Design the body of a seed meter: it stores 150 maize kernels (12 x 8 x 4.5 mm, 0.3 g, 0.72 g/cm³ in bulk) and surrounds the drum that picks them singly.

Datum: drum axis on the flat back plane; u across, v up, depth forward, mm.
- The drum is 34 across, from depth 3 forward. A 2 thick clear cover lies at depth 18.
- Behind are a frame member, M3 holes (±14, 66), and a servo carrier, M3 holes (±13.5, 28.5) and (±7, -17).
- The servo's nose enters 2.3 deep: 11.8 across at the axis, 5.4 at u 6.2.
- Two strip brushes, 2.5 thick and 12 long with their backs, must lead seed from the store on to the drum.
- Below, a cup with a 28 square mouth, centred at depth 8, rises to v -56.5.

Only the seed's weight loads it. Dry, dusty field; one a year.

Store, drum chamber and outlet form one open-fronted tray, so there is no joint between them to catch a kernel. PETG printed on its flat back needs no mould.

The store is a flat V, 120 mm across its mouth and 15.5 mm deep inside. Its 78 cm³ hold about 56 g, or some 180 kernels with the bolt bosses taken off. The walls stand 57 degrees from level so that seed slides.

The chamber's radius is 26 mm against the drum's 17. That 9 mm gap exceeds a kernel's 8 mm width, to keep kernels from being pinched. Slots at the throat hold the brushes in line with the sloping walls, and small fairings above them leave no ledge.

The outlet ends at v -50, above the cup at its highest, and is 16 mm wide inside.

The back wall is 2.5 mm thick, so the servo's nose ends within it. Its four screw holes are countersunk to keep heads out of the seed's way. Two bosses take the upper bolts through to the cover, and two hooks at the outlet hold the cover's foot.

The part in OpenSCAD (millimetres):

```openscad
// Meter housing. Hopper, rotor chamber and outlet in one, open to the front. The chamber stands a kernel's width clear of the drum, so that none is pinched.

$fn = 96;
eps = 0.01;

TYRE_D = 203;
AXLE_Z = TYRE_D / 2;
BLOCK_HEIGHT = 15;
WALL = 2;
POST_L = 350;
RAIL_Z = AXLE_Z + BLOCK_HEIGHT;
FLANGE_Z = RAIL_Z + WALL;
POST_TOP = FLANGE_Z + POST_L;
M3_HOLE = 3.4;
TOP_RIVET_Z = POST_TOP - 8;
METER_Z = 394.5;
METER_DEPTH = 18;
HOPPER_WALL = 2.5;
COVER_T = 2;
RING_R = 29;
CHAMBER_R = 26;
HOPPER_TOP = 84.5;
HOPPER_HALF = 63;
THROAT_V = 20;
THROAT_HALF = 21;
OUTLET_L = 50;
OUTLET_HALF = 10.5;
OUTLET_FROM = 22;
OUTLET_MOUTH = 16;
TONGUE_L = 5;
HOOK_T = 1.5;
HOPPER_BOLTS = [for (u = [-14, 14]) [u, TOP_RIVET_Z - METER_Z]];
// a strip brush carries each hopper wall on to the drum
BRUSH_T = 2.5;
BRUSH_BACK = 3;
BRISTLE_L = 9;
BRUSH_OUT = 4.2;
BRUSH_FROM = 18;
BRUSH_FAIRING = 6;
THROAT_SCREWS = [for (u = [-13.5, 13.5]) [u, 28.5]];
BAR_SCREWS = [for (u = [-7, 7]) [u, -17]];
SCREW_HEAD_R = 3.36;
TOWER_R = 5.9;
IDLER_U = 6.2;
IDLER_R = 2.7;
SIDES = [-1, 1];
HOPPER_SLOPE = (HOPPER_HALF - THROAT_HALF) / (HOPPER_TOP - THROAT_V);
HOPPER_LEAN = atan(HOPPER_SLOPE);

brush_l = BRISTLE_L + BRUSH_BACK + 0.1;
front = METER_DEPTH + COVER_T;
hook = [
    [0, METER_DEPTH - eps], [0, front + 2], [2 * HOOK_T, front + 2],
    [2 * HOOK_T, front + HOOK_T], [HOOK_T, front], [HOOK_T, METER_DEPTH - eps]
];

function half(v, wall) = THROAT_HALF + (v - THROAT_V) * HOPPER_SLOPE - wall * norm([1, HOPPER_SLOPE]);

function hopper_corners(bottom, wall = 0, top = HOPPER_TOP) = [
    [-half(bottom, wall), bottom], [half(bottom, wall), bottom],
    [half(top, wall), top], [-half(top, wall), top]
];

function outlet_corners(wall = 0, end = OUTLET_L) = [
    [-(OUTLET_HALF - wall), -end], [OUTLET_HALF - wall, -end],
    [OUTLET_MOUTH - wall, -OUTLET_FROM], [-(OUTLET_MOUTH - wall), -OUTLET_FROM]
];

// at the bristles' tips, with y up the hopper's wall
module at_brush(s) {
    rotate(-s * HOPPER_LEAN) translate([s * BRUSH_OUT, BRUSH_FROM]) children();
}

module meter_outline() {
    polygon(hopper_corners(THROAT_V - 2));
    circle(RING_R);
    polygon(outlet_corners());
}

module cavity_outline() {
    difference() {
        union() {
            polygon(hopper_corners(THROAT_V - 2, HOPPER_WALL, HOPPER_TOP + eps));
            circle(CHAMBER_R);
            polygon(outlet_corners(HOPPER_WALL, OUTLET_L + eps));
            for (s = SIDES)
                at_brush(s)
                    translate([-(BRUSH_T + 0.1) / 2, 0])
                        square([BRUSH_T + 0.1, brush_l]);
        }
        for (s = SIDES)
            at_brush(s)
                polygon([
                    [-s * BRUSH_T / 2, brush_l],
                    [s * 0.5, brush_l],
                    [s * 0.5, brush_l + BRUSH_FAIRING]
                ]);
    }
}

module through_hole(r) {
    translate([0, 0, -eps]) cylinder(r = r, h = METER_DEPTH + 2 * eps);
}

module countersunk_hole() {
    through_hole(M3_HOLE / 2);
    translate([0, 0, HOPPER_WALL - SCREW_HEAD_R])
        cylinder(r1 = 0, r2 = SCREW_HEAD_R + eps, h = SCREW_HEAD_R + eps);
}

module housing() {
    difference() {
        union() {
            difference() {
                linear_extrude(METER_DEPTH) meter_outline();
                translate([0, 0, HOPPER_WALL])
                    linear_extrude(METER_DEPTH) cavity_outline();
            }
            // two hooks take the cover's tongue
            translate([0, TONGUE_L - 0.5 - OUTLET_L, 0])
                rotate([90, 0, 0])
                    linear_extrude(TONGUE_L - 0.5)
                        for (s = SIDES)
                            polygon([for (p = hook) [s * (OUTLET_HALF - p[0]), p[1]]]);
            for (p = HOPPER_BOLTS)
                translate(p) cylinder(r = 3.5, h = METER_DEPTH);
        }
        for (p = HOPPER_BOLTS)
            translate(p) through_hole(M3_HOLE / 2);
        for (p = concat(THROAT_SCREWS, BAR_SCREWS))
            translate(p) countersunk_hole();
        // the servo's nose
        for (p = [[0, TOWER_R], [IDLER_U, IDLER_R]])
            translate([p[0], 0]) through_hole(p[1] + 0.25);
    }
}

housing();
```
